Needed: the upper shell of a robot vacuum cleaner's sliding bumper, 100,000 a year. Datum: body centre on the floor, y rearward, x to the left, bearings from the nose, left positive.

- It continues a fixed rear cover: radius 165 at z 72, 159 at z 82, rim bore 150. That cover begins at bearings 46.1° and −99.6°, but above z 76.7 its rim begins only at −104.5°.
- A strip below, top at z 37, guides it and has six 2.4 holes at radius 157.6, bearings 30, 16, −16, −30, −76 and −92°.
- Travel: 3 mm rearward at each of the strip's two stops, x ±68.5. Pushed in at one stop only, it rocks 1.25° about the other one's x and y −148.5.
- Two springs, 6 outside and 5.2 inside, at x ±24, z 52, press forward at y −159.5.
- Switch lever tips: x 64.1 and −49.9, y −143.7, z 62.5.
- A fixed dome, 16.4 across, stands at y −148 from z 76.7 up, and looks ahead.
- Knocks reach 160 N. The deck's edge, radius 155 from z 71.5 to 75.9, can take them after 3.1 mm.

This shell takes every knock against furniture, so I mould it in PC-ABS. The halves part at the crease at z 72, and side cores free the features inside.

It spans bearings −97.3° to 44.8°, which leaves gaps at both ends for the travel. Short cheeks close the hollow rim there and beside the notch. The notch is a U cut right through the front, because a closed rim, 150 in radius inside, would run into the dome, whose front is at 156.2, and would block its view.

Inside, six bosses take screws from the strip. Two tapered pegs, 5.1 thick and 4 long, centre the springs. Two strikers, 4.3 wide at their faces, stand just ahead of the switch levers.

Four ribs, 1.6 × 4.4 and drafted to 1.5 × 4.3 at the tip, end 3.1 short of the deck's edge and pass the knock to it. A knock off centre rocks the bumper, so one outer rib can meet the edge alone. It then sees about 160 / (1.5 × 4.3) = 25 MPa, well under the 50 or so at which PC-ABS yields. Without them the strip below would take the whole blow.

The model, in build123d:

```python
"""Bumper."""

import math
from build123d import *

DRAFT = 0.6
PIN_DRAFT = 0.5
SMALL_PILOT = 1.8
SMALL_BOSS_R = 2.5
BODY_R, RIM_R, RIM_BORE_R = 165, 159, 150
Z_BAND = 37
Z_CREASE = 72
Z_RIM = 82
WHITE_OUTSIDE = [(164.4, Z_BAND), (BODY_R, Z_CREASE), (RIM_R, Z_RIM), (RIM_BORE_R + 0.6, Z_RIM), (RIM_BORE_R, Z_RIM - 0.6)]
WHITE_INSIDE = [(RIM_BORE_R, 80.1), (157.5, 79.7), (162.2, 71.3), (162.6, Z_BAND)]
BUMPER_ARC = (-97.3, 44.8)
RIM_BREAK = (-96, 255.5)
RIM_SEAM_R = 158
BUMPER_SKIRT = (-90, -78)
FRONT_NOTCH = [(14, 83), (10.8, Z_CREASE), (7, 61.5)]  # half widths and heights
DECK_R = 155
Z_RING = 76.7
Z_SKIRT = 71.5
SEAM = 0.3
Z_KNOB = 87.5
BUMP = 3  # the bumper's travel at each of its two stops
STRIP_SCREW_R, STRIP_BEARINGS = 157.6, (30, 16, -16, -30, -76, -92)
SPRING_X = 24
SPRING_Y = (-159.5, -142.5)
SPRING_Z = 52
BUMP_SWITCH = (57, -138)
BUMP_STOP_X = (20, 65)
BUMP_STOP = (1.6, 4.4)
STRIKER = (5, 2.2)
Z_MAIN = 58
MAIN_T = 1.6
SWITCH = (12.8, 6.5, 5.8)
LEVER, LEVER_PIVOT, LEVER_TIP_R, LEVER_SWING = (13.5, 0.3, 3.6), (-5.4, -0.6), 0.6, 22  # the two switches behind the bumper have a hinge lever, whose overtravel follows a knock


def polar(r, bearing):
    return r * math.sin(math.radians(bearing)), -r * math.cos(math.radians(bearing))


def toward(r, angle):
    return r * math.cos(math.radians(angle)), r * math.sin(math.radians(angle))


def spots(place, points):
    """Points of a module, in the plan of the robot."""
    return [tuple((place * Pos(p)).position)[:2] for p in points]


STRIP_SCREWS = [polar(STRIP_SCREW_R, a) for a in STRIP_BEARINGS]
SIDES = (1, -1)  # the robot's left and right
LEVER_TIPS = [spots(Pos(s * BUMP_SWITCH[0], BUMP_SWITCH[1]) * Pos(LEVER_PIVOT), [toward(LEVER[0], -LEVER_SWING)])[0] for s in SIDES]
STRIKERS = [(x + 0.4, y - LEVER_TIP_R - 0.05) for x, y in LEVER_TIPS]  # the middles of their faces
FRONT = Plane.XZ  # sketches across the robot; their normal points to the front


def rect(x0, x1, y0, y1, r=0):
    with BuildSketch() as sketch:
        with Locations(((x0 + x1) / 2, (y0 + y1) / 2)):
            Rectangle(abs(x1 - x0), abs(y1 - y0))
        if r:
            fillet(sketch.vertices(), r)
    return sketch.sketch


def oblong(w, h, r=0):
    return rect(-w / 2, w / 2, -h / 2, h / 2, r)


def disc(r, x=0, y=0):
    with BuildSketch() as sketch:
        with Locations((x, y)):
            Circle(r)
    return sketch.sketch


def outline(points):
    with BuildSketch() as sketch:
        with BuildLine():
            Polyline(*points, close=True)
        make_face()
    return sketch.sketch


def both_sides(points):
    """Half an outline and its mirror image about x = 0."""
    return [*points, *[(-x, y) for x, y in reversed(points)]]


def wedge(a0, a1, reach=260):
    """All that lies between two bearings."""
    return outline([(0, 0), *[polar(reach, a0 + (a1 - a0) * k / 6) for k in range(7)]])


def prism(sketch, z0, z1, lean=DRAFT, on=Plane.XY):
    """The sketch at z0, extruded to z1. Its sides lean in on the way by the draft, or out if that is negative."""
    with BuildPart() as feature:
        extrude(Pos(Z=z0) * sketch, amount=abs(z1 - z0), dir=(0, 0, math.copysign(1, z1 - z0)))
    solids = feature.solids()
    if lean:
        neutral = Plane((0, 0, z0), z_dir=(0, 0, z1 - z0))
        solids = [s.draft([f for f in s.faces() if abs(f.normal_at().Z) < 0.5], neutral, lean) for s in solids]
    return on.location * Part(solids)


def pad(sketch, z0, z1, lean=DRAFT, on=Plane.XY):
    add(prism(sketch, z0, z1, lean, on))


def pocket(sketch, z0, z1, lean=DRAFT, on=Plane.XY):
    add(prism(sketch, z0, z1, lean, on), mode=Mode.SUBTRACT)


def holes(points, d, z0, z1, lean=0, on=Plane.XY):
    add([prism(disc(d / 2, *p), z0, z1, lean, on) for p in points], mode=Mode.SUBTRACT)


def pilots(points, d, mouth, end, on=Plane.XY):
    """Cored holes for thread-forming screws."""
    holes(points, d, mouth, end, PIN_DRAFT, on)


def revolved(profile, arc=None):
    """A profile of (r, z) points turned about z: all round, or between two bearings."""
    a0, a1 = arc or (90, 450)
    with BuildPart() as feature:
        revolve(Plane.XZ.rotated((0, 0, a0 - 90)) * outline(profile), Axis.Z, a1 - a0)
    return feature.part


def turned(profile, arc=None, mode=Mode.ADD):
    add(revolved(profile, arc), mode=mode)


def wall_arc(profile, arc, parting):
    """Part of a round wall; its two ends have draft from the parting."""
    ends = prism(wedge(*arc), parting, 0) + prism(wedge(*arc), parting, Z_KNOB)
    return revolved(profile, (arc[0] - 1, arc[1] + 1)) & ends


def shell_room():
    """The room inside the white wall."""
    return revolved([(0, Z_BAND), (0, WHITE_INSIDE[0][1]), *WHITE_INSIDE])


def rim_cheek(arc):
    """Closes the end of the hollow rim and slides on the top deck."""
    turned([(RIM_BORE_R, Z_RING + 0.25), (161.5, Z_RING + 0.25), (158.5, Z_RIM - 1), (RIM_BORE_R + 0.05, Z_RIM - 1)], arc)


def rim_skirt(arc):
    """Closes the shadow gap under the rim, beside its break."""
    z0, z1 = Z_RING + 0.25, WHITE_INSIDE[0][1] + 0.3
    add(wall_arc([(RIM_BORE_R + 0.1, z0), (RIM_BORE_R + 1.2, z0), (RIM_BORE_R + 1.25, z1), (RIM_BORE_R + 0.05, z1)], arc, Z_RIM))


def rim_seam():
    """The fine groove that runs round the top of the rim."""
    turned([(RIM_SEAM_R - 0.3, Z_RIM), (RIM_SEAM_R, Z_RIM - SEAM), (RIM_SEAM_R + 0.3, Z_RIM)], mode=Mode.SUBTRACT)


with BuildPart() as part:
    add(wall_arc(WHITE_OUTSIDE + WHITE_INSIDE, BUMPER_ARC, Z_CREASE))
    rim_seam()
    for arc in ((-5.8, 5.8), (BUMPER_ARC[1] - 0.8, BUMPER_ARC[1] - 0.1), (RIM_BREAK[0], RIM_BREAK[0] + 0.8)):
        rim_cheek(arc)
    rim_skirt(BUMPER_SKIRT)
    pocket(wedge(BUMPER_ARC[0] - 1, RIM_BREAK[0]), Z_RIM - 3, Z_RIM + 1, 0)
    with BuildSketch() as notch:
        Polygon(*both_sides(FRONT_NOTCH[::-1]), align=None)
        fillet(notch.vertices().group_by(Axis.Y)[0], 5)
    pocket(notch.sketch, 140, 170, 0, FRONT)
    pocket(oblong(0.6, 2 * (FRONT_NOTCH[-1][1] - Z_BAND)).moved(Pos(0, Z_BAND)), 164.2, 170, 0, FRONT)
    # bosses for the strip, spring pegs, switch strikers, and stops that pass a knock to the top deck's edge
    for bearing in STRIP_BEARINGS:
        with Locations(Rot(Z=bearing)):
            pad(disc(SMALL_BOSS_R, 0, -STRIP_SCREW_R) + rect(-0.7, 0.7, -163.2, -STRIP_SCREW_R), Z_BAND + 10, Z_BAND)
    pilots(STRIP_SCREWS, SMALL_PILOT, Z_BAND, Z_BAND + 8.5)
    for s in SIDES:
        pad(disc(3.4, s * SPRING_X, SPRING_Z), -SPRING_Y[0], 161.6, 0, FRONT)
        pad(disc(2.55, s * SPRING_X, SPRING_Z), -SPRING_Y[0], -SPRING_Y[0] - 4, 1, FRONT)
        holes([(s * SPRING_X, SPRING_Z)], 2.5, 155, 160.4, 1, FRONT)
    for x, y in STRIKERS:
        add(prism(oblong(*STRIKER).moved(Pos(x, Z_MAIN + MAIN_T + SWITCH[2] / 2)), BODY_R, -y, 1, FRONT) & shell_room())
    for x in [s * x for s in SIDES for x in BUMP_STOP_X]:
        edge = math.sqrt(DECK_R**2 - x**2)
        stop = prism(oblong(*BUMP_STOP).moved(Pos(x, Z_SKIRT + BUMP_STOP[1] / 2)), edge + 9, edge, PIN_DRAFT, FRONT) & shell_room()
        add(stop - prism(disc(DECK_R, 0, -BUMP - 0.1), Z_BAND, Z_RIM, 0))

result = part.part
```
